A Mecanum wheel of 203 mm radius has rows of nine free-turning rollers. This plate holds one end of all nine, on the outer side of a right-handed row.

Datum: wheel axis and the row's middle plane.

- Hub: 130 mm spigot, shoulder 57.5 from the middle plane, nine M12 threads on a 176 mm circle.
- Rollers: middles 165 from the wheel's axis, each turned 45° to it. The roller is 76 mm thick at the middle and 176 long. A 35 mm bearing reaches 98 from its middle. The 20 mm axle is 216 long, with an M10 thread in each end.
- The plate may reach 97.5 from the middle plane. Within 110 mm of the axis, fixed screw heads come right up to that limit.

One axle end can see 13 kN. A damaged roller must come out with the wheel on the vehicle. 48 a year.

A roller can leave a mounted wheel only through the rim, so I open every seat outwards. Each is a stepped pocket milled at 45°: 76 mm wide for the roller, 38 for the bearing and 20.06 for the axle.

The floor's push drives the axle inwards, against the root of its socket. The socket is 10 mm deep, so the pressure is 13,000 / (20 × 10) = 65 MPa, well within 7075-T6. The M10 screw through the 8 mm seat only keeps the axle from falling out. A 28 mm notch lets its head and a key in from outside.

The plate is 40 mm thick, from the hub's shoulder to the limit, and 196 mm in radius, 7 mm clear of the floor. Inside 135 mm radius its outer face is recessed by 10 mm to pass the fixed screw heads.

Nine M12 screws sit 18 mm deep with 12 mm of plate under their heads. Milling suits 48 a year, as only the angled cuts need a tilted setting.

CAD program (FreeCAD, mm):

```python
"""Right wheel plate."""

import math

import FreeCAD as App
import Part
from FreeCAD import Vector

CLEAR = {3: 3.4, 4: 4.5, 5: 5.5, 6: 6.6, 8: 9, 10: 11, 12: 13.5, 16: 17.5, 20: 22, 24: 26}
ROLLERS = 9
ROLLER_CIRCLE = 165
ROW_W, PLATE_T, PLATE_R, RECESS_R, RECESS = 195, 40, 196, 135, 10
AXLE_D = 20
AXLE_L = 216
SEAT_T = 8
NOTCH_D = 28
ROLLER_POCKETS = ((76, 90), (38, 98), (AXLE_D + 0.06, AXLE_L / 2))  # for roller, thrust bearing and axle: width, and floor from the roller's middle
POCKET_RUN = 40  # the pockets run out through the rim
POCKET_DEPTH = 70
SPIGOT_R = 65
BOLT_R = 88
BOLT_PHASE = 30
BOLT_SINK = 18


def pos(x, y, z):
    return App.Placement(Vector(x, y, z), App.Rotation())


def ring(radius, count, start=0):
    return [(radius * math.cos(math.radians(start + 360 * k / count)), radius * math.sin(math.radians(start + 360 * k / count))) for k in range(count)]


def bores(part, d, depth, frames):
    """Holes that enter the open part against the z of each frame."""
    hole = Part.makeCylinder(d / 2, depth, Vector(0, 0, -depth))
    return part.cut([hole.transformed(frame.toMatrix()) for frame in frames])


def slot(run, width, height):
    """Upright slot-shaped block whose end arcs are centred at x = 0 and x = run."""
    r = width / 2
    outline = Part.Wire([
        Part.LineSegment(Vector(0, -r, 0), Vector(run, -r, 0)).toShape(),
        Part.Arc(Vector(run, -r, 0), Vector(run + r, 0, 0), Vector(run, r, 0)).toShape(),
        Part.LineSegment(Vector(run, r, 0), Vector(0, r, 0)).toShape(),
        Part.Arc(Vector(0, r, 0), Vector(-r, 0, 0), Vector(0, -r, 0)).toShape(),
    ])
    return Part.Face(outline).extrude(Vector(0, 0, height))


def roller_frame(k, hand):
    """Roller k of a row whose axis is z; the roller's own axis is its z."""
    turn = App.Placement(Vector(0, 0, 0), App.Rotation(Vector(0, 0, 1), 360 * k / ROLLERS))
    return turn * App.Placement(Vector(ROLLER_CIRCLE, 0, 0), App.Rotation(Vector(1, 0, 0), -45 * hand))


hand = 1

outer = ROW_W / 2
part = Part.makeCylinder(PLATE_R, PLATE_T, Vector(0, 0, outer - PLATE_T))
part = part.cut(Part.makeCylinder(RECESS_R, 2 * RECESS, Vector(0, 0, outer - RECESS)))
part = part.cut(Part.makeCylinder(SPIGOT_R, 2 * PLATE_T, Vector(0, 0, outer - 1.5 * PLATE_T)))

bolts = [pos(u, v, outer - RECESS) for u, v in ring(BOLT_R, ROLLERS, BOLT_PHASE * hand)]
part = bores(part, CLEAR[12], PLATE_T, bolts)
part = bores(part, 20, BOLT_SINK, bolts)

for width, floor in ROLLER_POCKETS:
    pocket = slot(POCKET_RUN, width, POCKET_DEPTH)
    frames = [roller_frame(k, hand) * pos(0, 0, floor - POCKET_DEPTH) for k in range(ROLLERS)]
    part = part.cut([pocket.transformed(frame.toMatrix()) for frame in frames])

seats = [roller_frame(k, hand) * pos(0, 0, AXLE_L / 2 + SEAT_T) for k in range(ROLLERS)]
part = bores(part, CLEAR[10], SEAT_T, seats)
part = bores(part, NOTCH_D, 50, [seat * pos(0, 0, 50) for seat in seats])

result = part.removeSplitter()
Part.show(result)
```
